In a transformer, each rectangular coil is lowered over a core leg with some clearance. This part then takes up that clearance on the leg's two broad sides, so that a short circuit can't push the coil inward.

Requirements:
- The leg's side is flat over a width of 300 mm.
- The tube inside the coil faces it at a distance of 4 mm. The tube is flat over 286 mm, then curves away at both edges.
- The coil is 600 mm high.
- It goes in from above, after the coil is in place.
- Pressure from the coil in a fault: about 3 MPa, for moments.
- Hot mineral oil for decades; the material must insulate, soak up oil and leave no air pockets.
- 1200 a year.

The gap is parallel and only 4 mm wide, so a flat sheet fills it better than a tapered pair. I use transformer pressboard 4 mm thick. It insulates, takes up oil, and is made in sheets of that size.

The height is 600 mm, the full height of the coil, so the winding is backed from top to bottom. The width is 240 mm. That stays 23 mm inside each edge of the tube's flat, so the sheet never rides up on the curve and lies fully against the leg.

The narrower width raises the pressure a little: 3 MPa over 286 mm becomes 3.6 MPa over 240 mm, which is light for pressboard in compression.

It is a plain rectangle cut from the sheet. There are no holes or notches, so it can go in either way up.

The model, in CadQuery:

```python
"""Coil wedge."""

import cadquery as cq

PACKETS = ((180, 300), (160, 346), (120, 370))  # strip width, depth of stack: 22.9 V a turn at 1.67 T
CORE_W = PACKETS[0][0]
COIL_H = 600
COIL_FLAT_X = 80
TUBE_R = (54, 58)
WEDGE_T = (COIL_FLAT_X - CORE_W) / 2 + TUBE_R[0]
WEDGE_W = 240

# A flat bar on z = 0
result = cq.Workplane("XY").box(WEDGE_W, COIL_H, WEDGE_T, centered=(True, True, False))
```
